- Removable side cover over a furnace's electrical bay. It also carries the water connections and lets in cooling air.
- It fills an opening 680 wide and 404 high, flush with the frame. Datum: the opening's lower front corner.
- Threaded M5 seats stand 17 in from both edges at each corner. The tabs that carry them lie 14.5 behind the frame's face. Welding leaves them slightly out of place. Under each screw's head lies a serrated washer, 16 x 5.3 x 2, which also has to earth the cover.
- Water unions M16: 87 back, 132 and 267 up. 8 mm hoses at 2 bar.
- Main breaker, fixed to the frame: nose 53.4 wide and 45 high, centred 545 back and 131 up, standing 3 out of the cover.
- A hatch above it, centred 551 back and 186 up, has its own cover of 80 x 56 on two M3 screws 68 apart.
- About 210 m³/h of air enters here. Fingers must stay out.
- Yearly need: 60.

Sixty covers a year do not pay for press tools, so this is a shallow tray, laser cut and folded from 1.52 DC01 sheet and powder coated.

It is 676 x 400, which leaves a gap of 2 all round. The edges fold back 14 to stiffen the sheet and stop 0.5 short of the corner tabs.

The screw holes are 8.5 for M5, so the cover can shift 1.75 to suit the welded frame. The 16 washers span the holes wherever the screws stand, and their teeth bite through the powder coat to earth the cover. The breaker does not shift with it. Its window is therefore 57.4 x 49, with 2 free on every side. The unions do move with the cover, so 16.5 holes are enough for them.

Air enters through 36 slots of 38 x 6, too narrow for fingers, in two rows each at top and bottom. Together they open 79 cm², and 210 m³/h passes at about 7 m/s. 

The hatch opening is 56 x 40, with a 4.2 hole on either side for a press nut.

The model, in CadQuery:

```python
"""Lower right panel. Its origin is the middle of its outside, with x rearward, y up and z outward.

WATER, BREAKER and BREAKER_COVER places are measured from the frame's front and the floor:
35 and 115 more than from the opening's lower front corner.
"""

import cadquery as cq

SHEET = 1.52
CLINCH_HOLE = {3: 4.2, 4: 5.4, 5: 6.4}
DEPTH = 750
BASE_Z = 80
MID_Z = 554
TUBE = 35
BAY_D = DEPTH - 2 * TUBE
LOW_BAY = (BASE_Z + TUBE, MID_Z - TUBE)
PANEL_GAP, PANEL_SCREW = 2, 17
FLOAT_HOLE = 8.5
PANEL_FOLD = 14
SLOT, SLOT_PITCH, SIDE_SLOTS = (38, 6), 69, 9
LOW_ROWS = (24, 44)
WATER_Y, WATER_ZS = 122, (247, 382)
BREAKER_Y = 580
BREAKER_Z = 246
BREAKER_COVER_AT = (586, 301)
BREAKER_HATCH, BREAKER_COVER_SCREWS = (56, 40), 68
UNION_M = 16
BREAKER = (53.4, 85, 68, 45, 44, 3)  # width, height, depth, height of the nose, depth of the shoulders, poles


def middle(span):
    return (span[0] + span[1]) / 2


def extent(span):
    return span[1] - span[0]


def channel(w, length, fold, t=SHEET):
    """Sheet along y with its face on z = 0 and both sides folded toward -z; inside radius t."""
    outer = (
        cq.Workplane("XY", origin=(0, 0, -fold))
        .box(w, length, fold, centered=(True, True, False))
        .edges("|Y and >Z")
        .fillet(2 * t)
    )
    inner = (
        cq.Workplane("XY", origin=(0, 0, -fold))
        .box(w - 2 * t, length, fold - t, centered=(True, True, False))
        .edges("|Y and >Z")
        .fillet(t)
    )
    return outer.cut(inner)


def tray(w, h, fold, t=SHEET):
    """Folded sheet with its face on z = 0 and four folds toward -z, open at the corners; inside radius t."""
    r = 2 * t
    sides = channel(w, h - 2 * r, fold, t)
    ends = channel(h, w - 2 * r, fold, t).rotate((0, 0, 0), (0, 0, 1), 90)
    return sides.union(ends)


def cover_panel(w, h, slots=0, rows=()):
    """A shallow tray that fills a bay w x h, with a screw at each corner and rows of vent slots."""
    panel = (
        tray(w - 2 * PANEL_GAP, h - 2 * PANEL_GAP, PANEL_FOLD)
        .faces(">Z")
        .workplane(origin=(0, 0, 0))
        .rarray(w - 2 * PANEL_SCREW, h - 2 * PANEL_SCREW, 2, 2)
        .circle(FLOAT_HOLE / 2)
        .cutBlind(-SHEET)
    )
    for row in rows:
        panel = panel.rarray(SLOT_PITCH, h - 2 * row, slots, 2).slot2D(*SLOT).cutBlind(-SHEET)
    return panel


def lower_side_panel():
    return cover_panel(BAY_D, extent(LOW_BAY), SIDE_SLOTS, LOW_ROWS)


hatch = cq.Sketch().rect(*BREAKER_HATCH).vertices().fillet(3)

result = (
    lower_side_panel()
    .faces(">Z")
    .workplane(origin=(-DEPTH / 2, -middle(LOW_BAY), 0))
    .pushPoints([(WATER_Y, z) for z in WATER_ZS])
    .circle(UNION_M / 2 + 0.25)
    .cutBlind(-SHEET)
    .pushPoints([(BREAKER_Y, BREAKER_Z)])
    .rect(BREAKER[0] + 2 * PANEL_GAP, BREAKER[3] + 2 * PANEL_GAP)
    .cutBlind(-SHEET)
    .center(*BREAKER_COVER_AT)
    .placeSketch(hatch)
    .cutBlind(-SHEET)
    .pushPoints([(-BREAKER_COVER_SCREWS / 2, 0), (BREAKER_COVER_SCREWS / 2, 0)])
    .circle(CLINCH_HOLE[3] / 2)
    .cutBlind(-SHEET)
)
```
